House services enter a wafer-processing machine through one cover at its rear.

Seen from behind, from the middle of the opening (x right, y up):

- Opening 300 × 610 mm; four tapped M6 tabs at (±135, ±250), 30 mm wide from the side edges, 4 mm behind the frame's face.
- Pump connection at (−39.4, 152.2): a Ø55 flange must pass through. Its carrier plate, outside, has four M5 threads at 45° on a 39 mm radius. Flexible lines on both sides pull about equally.
- Four M16 unions at y = −90: water at x = −90 and −30, vacuum at 30, air at 90.
- M32 mains gland at (80, −270).
- Safety switch plunger at (130, −287).
- Earth lead from the floor, with an M6 ring, ends inside the panel at (−10, −210).
- The bay's floor ends 19 mm inside the frame's face.

Hoses are plugged in by hand. Yearly need: 24.

Every hole position is given, so the work lies in keeping the sheet stiff and easy to fit. Laser-cut DC01 steel, 1.5 mm thick and powder coated, puts all openings in place in one cut.

The panel measures 296 × 606 mm, 2 mm clear of its opening all round. Lips of 14 mm at top and bottom stiffen it across, and clear the floor's edge. The sides stay flat, because the tabs lie behind them.

The pump opening is 57 mm, so the 55 mm flange passes with 1 mm to spare all round. Four 5.5 mm holes take screws from inside into the carrier plate, which spreads the line's load over the sheet. Unions and gland get 0.5 mm of play, in holes of 16.5 and 32.5 mm. The fixing holes are 7.5 mm, so that the panel can shift a little to suit the pump line.

Held by its screws alone, the panel could become live, because the mains cable passes through it and its coating insulates it from the frame. So it has an earth point of its own: before it is coated, a flanged stainless M6 × 12 stud is welded to its inner face at (−10, −210), and the stud's thread and flange are masked for the earth lead.

CAD program (CadQuery, mm):

```python
"""Service panel."""

from math import cos, radians, sin
import cadquery as cq

WIDTH = 1000
TUBE = 25
SILL_Z = 90  # height of the levelling feet
FRAME_TOP = 750
INSIDE = WIDTH / 2 - TUBE
BAY_BOTTOM, BAY_TOP = SILL_Z + TUBE, FRAME_TOP - TUBE
REAR_POST_X = 162.5
TAB_L = 30
FLOOR_T = 3
FLOOR_Z = BAY_BOTTOM + FLOOR_T
SHEET, PANEL_GAP, PANEL_LIP = 1.5, 2, 14
BAY_START, BAY_END = REAR_POST_X + TUBE / 2, INSIDE
ROWS = (170, 670)
REACH = 375
CHAMBER_ANGLE = 40
CHAMBER_Z = 975
PLATE_T = 20
PORT_R = 120
KF_40 = 55  # KF flange: outside
KF_WEB = 3.9
KF_STUB = 20
FORELINE_L = 210
THROTTLE_L = 70
VALVE_ARM = 65
BULKHEAD_D, BULKHEAD_PITCH, GLAND_D, INLET_Z = 16, 60, 32, 32
M5_CLEARANCE = 5.5
STUD_D, STUD_L, STUD_FLANGE_D, STUD_FLANGE_T = 6, 12, 11, 1  # M6 weld stud; the earth lead's ring sits on its flange


def on_panel(along, z):
    """A point of the cabinet's back, seen from outside, from the middle of the panel."""
    return (BAY_START + BAY_END) / 2 - along, z - (BAY_BOTTOM + BAY_TOP) / 2


SCREWS = [on_panel(along, z) for along in (BAY_START + TAB_L / 2, BAY_END - TAB_L / 2) for z in ROWS]
EXHAUST_X = REACH * cos(radians(CHAMBER_ANGLE)) + PORT_R * sin(radians(CHAMBER_ANGLE))
FORELINE_Z = CHAMBER_Z - PLATE_T - 10 - FORELINE_L - KF_STUB
MAIN_VALVE_Z = FORELINE_Z - KF_WEB - THROTTLE_L - KF_WEB - VALVE_ARM
PUMP_PORT = on_panel(EXHAUST_X, MAIN_VALVE_Z)
BULKHEADS = [on_panel(BAY_END - BULKHEAD_PITCH * (k + 1), 330) for k in range(4)]  # water in and out, away from the mains; house vacuum, air
MAINS_GLAND = on_panel(BAY_START + 70, FLOOR_Z + INLET_Z)
EARTH_POINT = on_panel(335, 210)


def panel_sheet():
    """An inset panel with a lip at top and bottom."""
    w, h = BAY_END - BAY_START - 2 * PANEL_GAP, BAY_TOP - BAY_BOTTOM - 2 * PANEL_GAP
    inside = (
        cq.Workplane("XY")
        .box(w, h - 2 * SHEET, PANEL_LIP - SHEET, centered=(True, True, False))
        .translate((0, 0, -PANEL_LIP))
        .edges("|X and >Z").fillet(SHEET)
    )
    return (
        cq.Workplane("XY")
        .box(w, h, PANEL_LIP, centered=(True, True, False))
        .translate((0, 0, -PANEL_LIP))
        .edges("|X and >Z").fillet(2 * SHEET)
        .cut(inside)
    )


def make_service_panel():
    holes = (
        cq.Workplane("XY", origin=(0, 0, -SHEET - 1))
        .pushPoints(SCREWS).circle(7.5 / 2)
        .pushPoints([PUMP_PORT]).circle((KF_40 + 2) / 2)
        .pushPoints(BULKHEADS).circle((BULKHEAD_D + 0.5) / 2)
        .pushPoints([MAINS_GLAND]).circle((GLAND_D + 0.5) / 2)
        .extrude(SHEET + 2)
    )
    pump_port_screws = (
        cq.Workplane("XY", origin=(*PUMP_PORT, -SHEET - 1))
        .polarArray(39, 45, 360, 4).circle(M5_CLEARANCE / 2)
        .extrude(SHEET + 2)
    )
    earth_stud = (  # welded on before coating, its thread and flange masked
        cq.Workplane("XY", origin=(*EARTH_POINT, -SHEET - STUD_L))
        .circle(STUD_D / 2).extrude(STUD_L)
    )
    stud_flange = (
        cq.Workplane("XY", origin=(*EARTH_POINT, -SHEET - STUD_FLANGE_T))
        .circle(STUD_FLANGE_D / 2).extrude(STUD_FLANGE_T)
    )
    return panel_sheet().cut(holes).cut(pump_port_screws).union(stud_flange).union(earth_stud)


result = make_service_panel()
```
